- A returning conveyor chain comes down at 60° and turns level in the oil sump. This part keeps it in that bend. There is one on each side wall, so 300 a year.
- Positions in mm, x from the tail edge, z above the floor, y from the centreline.
- The pin line bends through 60° at radius 150 about x 659, z 182.
- Rollers: 19.05 diameter, 9.53 wide, 31.75 apart, at y 99.5. They need a running face on the inner side of the bend.
- Springs keep up to 130 N of tension in each chain, falling to about 57 N as it wears.
- The wall's inner face is at y 114.5, and the rail is welded to it by one long edge. Magnet bars hang between the chains and end at y 89.
- The chain always runs downhill into the bend, never backward.

A taut chain won't follow an inward bend by itself. With 130 N in both strands of a 60° turn, it pulls toward the centre with 2 x 130 x sin 30° = 130 N, and would lift out of the sump. The rail takes that on its outer face, about 27 N a roller.

The face has a radius of 140.4: the 150 of the pin line less half a roller and 0.05. One chain pitch of straight follows at each end, so a roller is already on the rail when the turn begins.

I cut it by laser from 3 mm S355, because rollers bear on it in a narrow line, and roll it to the curve. It is 22 wide. From the wall it passes the roller's inner edge by 2.2 and leaves the bars' ends 3.5.

Only the entry has a lead-in, since the chain runs one way. It flares 12° away from the rollers over 20 mm, and its corners are tapered by 18 x 5 for the bars.

The part in build123d (millimetres):

```python
"""Hold down rail. The origin lies on the pin line, one chain pitch before the bend, at the middle of the rail's width.
x runs with the chain, which in the conveyor is down the 60° slope toward the tail. z points away from the bend's centre, toward the head and 30° below level."""

from math import acos, copysign, cos, degrees, dist, pi, radians, sin, tan
from build123d import *

SIDES = NEAR, FAR = -1, 1
INFEED_Z, CROWN_Z, LIP_Z = 140, 1283, 978
TAIL_WALL_X, INFEED_L = 25, 394
INCLINE, DROOP, UNDERCUT = 60, 27, 18.5  # degrees: the rise, the fall past the crown, the lip's lean
LOWER_R, UPPER_R, NOSE_R = 457, 508, 101.6
NOSE_FLAT = 4  # between the two rolled radii
PITCH = 31.75
ROLLER_D = 19.05
HEAD_TEETH = 15
TAIL_TEETH = 8
TOOTH_W = 8.7
TOOTH_H = 7.5
RETURN_R = 150
RAIL_W = 22  # the sprockets keep the taut chains in line, and the bars' ends 3.5 clear of the rails' edges
RAIL_T, RAIL_PLAY, RAIL_HEAD_GAP = 3, 0.85, 70
TRACK_X, CARRY_X = 90, 254  # keep and return rails reach behind the tail sprockets' last place; the carry rails start ahead of them
FLARE_L, FLARE, FLARE_R, RAIL_TAPER = 20, 12, 12, (18, 5)  # a rail's lead-in: length, degrees and radius for the rollers, and its taper in plan for the bars
AIR_GAP, INCLINE_GAP = 7, 3.5  # under the infeed and at the sprockets, where a bar's corners swing out; and on the incline, where the work needs the pull
AXLE_D = 16
TAIL_HUB_D = 34
TAIL_HUB_L = 19
HUB_D = 46


class Route:
    """A line of straights and arcs in the side view. A leg is a length, or (radius, degrees turned to the left)."""

    def __init__(self, *legs, start=(0, 0, 0)):
        self.start, self.legs, self.marks = start, legs, [0]
        for leg in legs:
            self.marks.append(self.marks[-1] + (leg[0] * radians(abs(leg[1])) if isinstance(leg, tuple) else leg))
        self.length = self.marks[-1]

    def pose(self, s, rise=0):
        """x, z and heading at s along the line, rise to its left."""
        x, z, heading = self.start
        a = radians(heading)
        for leg, s0, s1 in zip(self.legs, self.marks, self.marks[1:]):
            run = min(s, s1) - s0
            if run <= 0:
                break
            if isinstance(leg, tuple):
                r = copysign(leg[0], leg[1])
                x, z, a = x + r * (sin(a + run / r) - sin(a)), z - r * (cos(a + run / r) - cos(a)), a + run / r
            else:
                x, z = x + run * cos(a), z + run * sin(a)
        return x - rise * sin(a), z + rise * cos(a), degrees(a)

    def point(self, s, rise=0):
        return self.pose(s, rise)[:2]

    def seat(self, s, y=0, rise=0):
        """A place on the line: x along it, z to its left."""
        x, z, heading = self.pose(s, rise)
        return Pos(x, y, z) * Rot(0, -heading, 0)

    def spans(self, s0, s1):
        return [(leg, max(a, s0), min(b, s1)) for leg, a, b in zip(self.legs, self.marks, self.marks[1:]) if min(b, s1) - max(a, s0) > 1e-6]

    def stretch(self, s0, s1):
        """The part from s0 to s1, starting at the origin along x."""
        return Route(*[(leg[0], copysign(degrees((b - a) / leg[0]), leg[1])) if isinstance(leg, tuple) else b - a for leg, a, b in self.spans(s0, s1)])

    def edges(self, s0, s1, rise):
        return [Edge.make_three_point_arc(*(self.point(s, rise) for s in (a, (a + b) / 2, b))) if isinstance(leg, tuple)
                else Edge.make_line(self.point(a, rise), self.point(b, rise)) for leg, a, b in self.spans(s0, s1)]

    def band(self, low, high):
        """The section of a sheet that follows the line between two rises."""
        ends = [Edge.make_line(self.point(s, low), self.point(s, high)) for s in (0, self.length)]
        return Face(Wire(self.edges(0, self.length, low) + self.edges(0, self.length, high) + ends))

    def pins(self, first, pitch, count):
        """Where the pins of a chain lie on a closed line, each one pitch from the last."""
        found = [first]
        for _ in range(count):
            last, s = self.point(found[-1] % self.length), found[-1] + pitch
            for _ in range(6):
                s += pitch - dist(last, self.point(s % self.length))
            found.append(s)
        return found


class Sprocket:
    """The sizes of a sprocket whose rim lies about z = 0. Its teeth stand height above the pins' chord; a hub stands toward +z, hub_l long with the rim."""

    def __init__(self, pitch, roller, teeth, width, height, bore, hub_d=0, hub_l=0):
        self.teeth, self.width, self.bore, self.hub_d, self.ends = teeth, width, bore, hub_d, (-width / 2, (hub_l or width) - width / 2)
        self.pitch_r = pitch / 2 / sin(pi / teeth)
        self.tip_d = round(2 * (self.pitch_r * cos(pi / teeth) + height))
        self.taper_d, self.taper = self.tip_d - 2 * height, width / 8
        # Tooth gaps to ISO 606
        self.seat_r, self.seat_angle, self.flank_r = 0.505 * roller + 0.1, 140 - 90 / teeth, 0.12 * roller * (teeth + 2)

    def gap(self):
        """The three arcs of the gap on +x, three points each, from its -y side: a flank that starts 1 outside the tips, the roller's seat, the other flank."""
        roller, toward = Vector(self.pitch_r, 0), Vector(-1, 0).rotate(Axis.Z, self.seat_angle / 2)
        foot, centre = roller + toward * self.seat_r, roller + toward * (self.seat_r + self.flank_r)
        start, end = (acos((centre.length ** 2 + self.flank_r ** 2 - r * r) / (2 * centre.length * self.flank_r)) for r in (foot.length, self.tip_d / 2 + 1))
        flank = [centre + (foot - centre).rotate(Axis.Z, degrees(start - end) * part) for part in (1, 0.5, 0)]
        other = [Vector(p.X, -p.Y) for p in reversed(flank)]
        return flank, [foot, roller - (self.seat_r, 0), other[0]], other


SLOPE = radians(INCLINE)
INCLINE_L = (CROWN_Z - INFEED_Z - (LOWER_R + UPPER_R) * (1 - cos(SLOPE))) / sin(SLOPE)
TO_NOSE = Route(TAIL_WALL_X + INFEED_L, (LOWER_R, INCLINE), INCLINE_L, (UPPER_R, -INCLINE - DROOP), NOSE_FLAT,
                (NOSE_R, DROOP - 90 - UNDERCUT), start=(0, INFEED_Z, 0))
BED = Route(*TO_NOSE.legs, (TO_NOSE.point(TO_NOSE.length)[1] - LIP_Z) / cos(radians(UNDERCUT)), start=TO_NOSE.start)
_, CURVE_S, INCLINE_S, NECK_S, _, NOSE_S, FACE_S, LIP_S = BED.marks
HEAD_X, HEAD_Z = BED.point(NOSE_S, -NOSE_R)
HEAD_SPROCKET = Sprocket(PITCH, ROLLER_D, HEAD_TEETH, TOOTH_W, TOOTH_H, HUB_D)
TAIL_SPROCKET = Sprocket(PITCH, ROLLER_D, TAIL_TEETH, TOOTH_W, TOOTH_H, AXLE_D, TAIL_HUB_D, TAIL_HUB_L)
HEAD_R, TAIL_R = HEAD_SPROCKET.pitch_r, TAIL_SPROCKET.pitch_r
CHAIN_DEPTH = NOSE_R - HEAD_R
TAIL_Z = INFEED_Z - CHAIN_DEPTH - TAIL_R


def magnet_loop(tail_x):
    drop = HEAD_Z - HEAD_R - (TAIL_Z - TAIL_R)
    sump_x = CURVE_S + (LOWER_R + CHAIN_DEPTH + 2 * TAIL_R) * tan(SLOPE / 2)  # where the return run's straights meet
    setback = RETURN_R * tan(SLOPE / 2)
    lift, crown = AIR_GAP - INCLINE_GAP, radians(INCLINE + DROOP)  # the chains near the bed through the lower curve, and fall away over the crown
    return Route(CURVE_S - tail_x - lift / sin(SLOPE), (LOWER_R + CHAIN_DEPTH, INCLINE), INCLINE_L + lift / tan(SLOPE) - lift / tan(crown),
                 (UPPER_R - CHAIN_DEPTH, -INCLINE - DROOP), NOSE_FLAT + lift / sin(crown),
                 (HEAD_R, DROOP - 180), HEAD_X - sump_x - drop / tan(SLOPE) - setback, (RETURN_R, INCLINE), drop / sin(SLOPE) - 2 * setback,
                 (RETURN_R, -INCLINE), sump_x - setback - tail_x, (TAIL_R, -180), start=(tail_x, TAIL_Z + TAIL_R, 0))


ON_ROLLER = ROLLER_D / 2 + 0.05
TRACK = magnet_loop(TRACK_X)
KEEP_RAIL = (0, TRACK.marks[4] - RAIL_HEAD_GAP, ON_ROLLER + RAIL_PLAY)
CARRY_RAIL = (CARRY_X - TRACK_X, KEEP_RAIL[1], -ON_ROLLER - RAIL_T)
HOLD_RAIL = (TRACK.marks[9] - PITCH, TRACK.marks[10] + PITCH, CARRY_RAIL[2])


def rail_line(s0, s1, rise):
    """The middle line of a rail beside the pitch line, with its lead-in flared away from the chain."""
    middle, away = rise + RAIL_T / 2, copysign(FLARE, rise)
    lead_in = Route(FLARE_L, (FLARE_R, away), start=(0, 0, -away))
    x, z = lead_in.point(lead_in.length)
    legs = [(leg[0] - middle * copysign(1, leg[1]), leg[1]) if isinstance(leg, tuple) else leg for leg in TRACK.stretch(s0, s1).legs]
    return Route(*lead_in.legs, *legs, start=(-x, middle - z, -away))


def rail_taper(side):
    """The corner that is cropped off that side of a rail's tip."""
    length, width = RAIL_TAPER
    return Face(Wire.make_polygon([(0, 0), (0, -side * width), (length, 0)][::side]))


rail = HOLD_RAIL

line = rail_line(*rail)
with BuildPart() as strip:
    extrude(Plane.XZ * line.band(-RAIL_T / 2, RAIL_T / 2), amount=RAIL_W / 2, both=True)
    for side in SIDES:
        extrude(line.seat(0, side * RAIL_W / 2) * rail_taper(side), amount=RAIL_T, both=True, mode=Mode.SUBTRACT)

result = strip.part
```
